This gear turns a servo's arm through ±135°, at 2.45 N·m in an occasional stall. Heights are on its axis, from its lower face.

- Pinion: 10 teeth, module 0.5, 20°, shift +0.3, already thinned for backlash; axis 10.85 mm away, teeth from 0 to 5.4. Reduction 3.3:1.
- Lower bearing, 6 x 10 x 2.5, from 0 to 2.5, its inner ring on a fixed post.
- Upper bearing, same size, from 8.1 to 10.6, its outer ring fixed. End play 0.2.
- O-ring 5.8 x 0.8, centred at 11.15, in a 7.3 bore.
- Cover: 6.2 hole, ending at 12.
- Arm: standard 25-tooth spline, 5.9 over tips, 5.25 at roots, 90° vees, 4.9 long, with M3 screw.
- Angle sensor: blade 3 wide and 1.53 thick, from 2.5 to 4.7, without lost motion.
- A wheel passes above 5.4, to within 3.73 of the axis.

200,000 a year.

Wheel, journal and spline are one piece, so no joint carries the full torque. A disc with a thin stem would waste most of a bar, so at this volume I cold head the blank in C260 brass, then turn, slot, broach and hob it.

33 teeth of module 0.5, 5 mm wide, carry 297 N at stall: about 320 MPa at the root, near yield, which suits rare stalls only.

The lower bearing's outer ring is pressed into a 9.99 mm recess, with 2.6 mm of rim left under the teeth. A 7 mm shoulder passes the wheel above by 0.23 mm and ends at 7.9, for the end play. The 5.99 mm journal slides in the upper bearing and carries the O-ring.

The spline's broach runs out in a groove, 5.2 mm across. Round the M3 hole this is the weakest section: 2.45 N·m gives about 100 MPa in shear.

A slot 1.5 mm wide grips the sensor's blade by 0.03 mm.

The model, in CadQuery:

```python
"""Output gear. Wheel, bearing journal and spline in one; the lower bearing lies in its recess.

The model's z = 0 is the gear's lower face; the constants that end in _Z are heights above the floor under the servo.
"""

import math
import cadquery as cq


class Teeth:
    def __init__(self, count, module, shift, backlash):
        self.count, self.module, self.shift, self.backlash = count, module, shift, backlash


OUTPUT_WHEEL = Teeth(33, 0.5, -0.1, 0)
PRESSURE_ANGLE, ROOT_FILLET = 20, 0.25  # the fillet that the hob leaves, in modules
CENTRE_PIN_Z = 23.4
BUSH_H = 2.2
EDGE, TOOTH_LEAD = 0.1, 0.25  # edge break on turned pieces, and the chamfer on teeth that slide into mesh
END_PLAY, GEAR_GAP = 0.2, 0.4
THRUST = 0.1  # the gear train's first wheel runs this far above its bush
FIRST_FACE, SECOND_FACE, THIRD_FACE, OUTPUT_FACE = 1, 1.5, 2.3, 5
FIRST_Z = CENTRE_PIN_Z + BUSH_H + THRUST
SECOND_Z = FIRST_Z + FIRST_FACE + GEAR_GAP
OUTPUT_Z = SECOND_Z + SECOND_FACE + GEAR_GAP
THIRD_Z = OUTPUT_Z + OUTPUT_FACE + GEAR_GAP
UPPER_BEARING_Z = THIRD_Z + THIRD_FACE + GEAR_GAP  # the top cover's bosses hang down to here
BEARING_D, BEARING_OD, BEARING_W, BEARING_PRESS = 6, 10, 2.5, 0.01  # MR106; only the outer rings are pressed
JOURNAL_D = BEARING_D - 0.01
SHOULDER_D, RELIEF_D, RELIEF_H = 7, 8.8, 0.2  # each shoulder touches one ring only
SPLINE_TOP_Z = 45.9
SPLINE_TEETH, SPLINE_D, SPLINE_ROOT_D, SPLINE_L, SPLINE_CHAMFER = 25, 5.9, 5.25, 4.9, 0.6  # 25T servo spline, with vees of 90 degrees
RUN_OUT_D, RUN_OUT_W = 5.2, 0.5  # the groove in which the spline's broach runs out
ARM_SCREW_D, ARM_SCREW_PITCH, ARM_THREAD_L, ARM_DRILL_L, ARM_SINK_D = 3, 0.5, 6, 7.5, 3.6  # M3, for the arm's screw
SLOT_L, SLOT_W, SLOT_H, SLOT_LEAD = 5, 1.5, 2.2, 0.3  # drives the potentiometer; its depth and lead-in
BLEND = 0.3


def polar(r, angle):
    return cq.Vector(r * math.cos(angle), r * math.sin(angle), 0)


def tip_d(teeth):
    return teeth.module * (teeth.count + 2 + 2 * teeth.shift)


def root_d(teeth):
    return teeth.module * (teeth.count - 2.5 + 2 * teeth.shift)


def all_round(solid, count):
    """Copies of a solid, evenly spaced around the z axis."""
    return cq.Workplane("XY").polarArray(0, 0, 360, count).eachpoint(lambda loc: solid.moved(loc))


def tooth_gaps(teeth, face):
    """The gaps of an involute gear that has a tooth on +x."""
    pressure = math.radians(PRESSURE_ANGLE)
    pitch_r = teeth.module * teeth.count / 2
    base_r, root_r, out_r = pitch_r * math.cos(pressure), root_d(teeth) / 2, tip_d(teeth) / 2 + teeth.module / 10
    width = teeth.module * (math.pi / 2 - 2 * teeth.shift * math.tan(pressure)) + teeth.backlash
    middle = math.pi / teeth.count

    def angle(r, side, less=0):
        roll = math.acos(min(base_r / r, 1))
        half = width / (2 * pitch_r) + math.tan(roll) - roll - math.tan(pressure) + pressure
        return middle + side * (middle_half(half) - less / r)

    def middle_half(half):
        return half

    def flank(r, side):
        return polar(r, angle(r, side))

    blend = ROOT_FILLET * teeth.module
    foot_r = root_r + blend
    start_r, toes = max(foot_r, base_r), {side: angle(foot_r, side, 1.2 * blend) for side in (-1, 1)}
    edges = [
        cq.Edge.makeThreePointArc(flank(out_r, 1), polar(out_r, middle), flank(out_r, -1)),
        cq.Edge.makeThreePointArc(polar(root_r, toes[1]), polar(root_r, middle), polar(root_r, toes[-1])),
    ]
    for side, toe in toes.items():
        edges.append(cq.Edge.makeThreePointArc(flank(start_r, side), flank((start_r + out_r) / 2, side), flank(out_r, side)))
        if start_r > foot_r:
            edges.append(cq.Edge.makeLine(flank(foot_r, side), flank(start_r, side)))
        edges.append(cq.Edge.makeTangentArc(polar(root_r, toe), polar(side, toe + math.pi / 2), flank(foot_r, side)))
    gap = cq.Solid.extrudeLinear(cq.Wire.assembleEdges(edges), [], cq.Vector(0, 0, face))
    return all_round(gap, teeth.count)


def turned(*points):
    """A turned piece, from the corners (diameter, z) of half its section."""
    return cq.Workplane("XZ").polyline([(d / 2, z) for d, z in points]).close().revolve(360, (0, 0, 0), (0, 1, 0))


def spline_vee():
    """The corners of a vee of the 25T servo spline: rim, root, rim."""
    depth = (SPLINE_D - SPLINE_ROOT_D) / 2
    return [(SPLINE_D / 2, -depth), (SPLINE_ROOT_D / 2, 0), (SPLINE_D / 2, depth)]


top, shoulder = SPLINE_TOP_Z - OUTPUT_Z, UPPER_BEARING_Z - END_PLAY - OUTPUT_Z
journal_z = top - SPLINE_L - RUN_OUT_W
floor, outer_d, spline_z, seat_d = BEARING_W + RELIEF_H, tip_d(OUTPUT_WHEEL), top - SPLINE_L, BEARING_OD - BEARING_PRESS

gear = turned((0, floor), (RELIEF_D, floor), (RELIEF_D, BEARING_W), (seat_d, BEARING_W), (seat_d, BLEND), (seat_d + 2 * BLEND, 0),
              (outer_d - 2 * TOOTH_LEAD, 0), (outer_d, TOOTH_LEAD), (outer_d, OUTPUT_FACE),
              (SHOULDER_D, OUTPUT_FACE), (SHOULDER_D, shoulder), (JOURNAL_D, shoulder), (JOURNAL_D, journal_z - EDGE),
              (JOURNAL_D - 2 * EDGE, journal_z), (RUN_OUT_D, journal_z), (RUN_OUT_D, spline_z), (SPLINE_D, spline_z),
              (SPLINE_D, top - SPLINE_CHAMFER), (SPLINE_D - 2 * SPLINE_CHAMFER, top), (0, top))
gear = gear.cut(tooth_gaps(OUTPUT_WHEEL, OUTPUT_FACE))

vee = cq.Workplane("XY", origin=(0, 0, spline_z)).polyline(spline_vee()).close().extrude(SPLINE_L)
gear = gear.cut(all_round(vee.val(), SPLINE_TEETH))

gear = (
    gear.faces(">Z").workplane().cskHole(ARM_SCREW_D, ARM_SINK_D, 90, ARM_THREAD_L)
    .faces(">Z").workplane().hole(ARM_SCREW_D - ARM_SCREW_PITCH, ARM_DRILL_L)
)

slot = cq.Workplane("XY", origin=(0, 0, floor)).slot2D(SLOT_L, SLOT_W).extrude(SLOT_H)
slot_rim = cq.selectors.BoxSelector((-SLOT_L, -SLOT_W, floor - 0.01), (SLOT_L, SLOT_W, floor + 0.01), boundingbox=True)
gear = gear.cut(slot).edges(slot_rim).chamfer(SLOT_LEAD)

result = gear
```
